This lever passes a suspension arm's swing to its shock absorber, on a small tracked robot.

- It sits on a hub hexagon 26 mm across flats, with corners turned down to 28.5 mm. One corner of the hexagon points along the arm.
- Lever direction: 105° from the arm.
- Shock pin: 35.5 mm from the pivot. It is a shoulder screw with an M4 thread 5 mm long, put in from the inboard side.
- The middle of the shock's eye lies 4 mm inboard of the lever's inboard face.
- A ring nut 35 mm across clamps the outboard face.
- Load: up to 255 N along the shock, about 7 N m at the hub.
- It must serve both sides of the robot. Open to mud and water.
- 40 a year.

A flat plate can be turned over, so one piece serves both sides. It is milled from 6061, which is ample here. Where the arm leaves the hub ring it is about 16 mm wide, and the shock's push in the plane gives some 16 MPa. The eye's offset adds about 25 MPa across the plate.

- **Thickness:** 5 mm, the length of the pin's thread.
- **Hub ring:** 35 mm, to match the nut's face. It runs into the lever with R5 fillets.
- **Hexagon:** 26.075 mm across flats, turned so that the lever stands at 105° when a corner points along the arm. Its corners are left at R3.2 by the cutter. They still clear the hub, whose own corners are turned off.
- **Holes:** M4 at 35.5 mm, and a spare one at 25 mm.

The tip is a plain 13 mm round about the pin.

The part in CadQuery (millimetres):

```python
"""Shock lever. It is turned over for the right side."""

import math
import cadquery as cq

CORNER = 3.2  # the inside corners of pockets and hexagons are left round by the cutter
HUB_AF = 26
HEX_PLAY = 0.15  # across the flats in acetal, half of it in metal
LEVER_T = 5
LEVER_L = 35.5
LEVER_TIP_D = 13
LEVER_SPARE = 25
LEVER_TURN = 105
NUT_D = 35
ARM_R = 10


def polar(r, angle, at=(0, 0)):
    return (at[0] + r * math.cos(math.radians(angle)), at[1] + r * math.sin(math.radians(angle)))


def hexagon(across, height, turn=0):
    return (
        cq.Workplane("XY")
        .polygon(6, across / math.cos(math.radians(30)))
        .extrude(height)
        .edges("|Z")
        .fillet(CORNER)
        .rotate((0, 0, 0), (0, 0, 1), turn)
    )


# the arm's straight sides are tangent to a circle at the hub and to the round tip
tip = (LEVER_L, 0)
side = math.degrees(math.acos((ARM_R - LEVER_TIP_D / 2) / LEVER_L))
arm = (
    cq.Workplane("XY")
    .moveTo(*polar(ARM_R, -side))
    .lineTo(*polar(LEVER_TIP_D / 2, -side, tip))
    .threePointArc(polar(LEVER_TIP_D / 2, 0, tip), polar(LEVER_TIP_D / 2, side, tip))
    .lineTo(*polar(ARM_R, side))
    .close()
    .extrude(LEVER_T)
)

lever = (
    cq.Workplane("XY")
    .circle(NUT_D / 2)
    .extrude(LEVER_T)
    .union(arm)
    .edges("|Z")
    .edges(cq.selectors.BoxSelector((10, -NUT_D / 2, -1), (NUT_D / 2 - 0.1, NUT_D / 2, LEVER_T + 1)))
    .fillet(5)
    .cut(hexagon(HUB_AF + HEX_PLAY / 2, LEVER_T, -LEVER_TURN))
    .faces(">Z")
    .workplane(origin=(0, 0, LEVER_T))
    .pushPoints([(LEVER_L, 0), (LEVER_SPARE, 0)])
    .hole(4)
)

result = lever
```
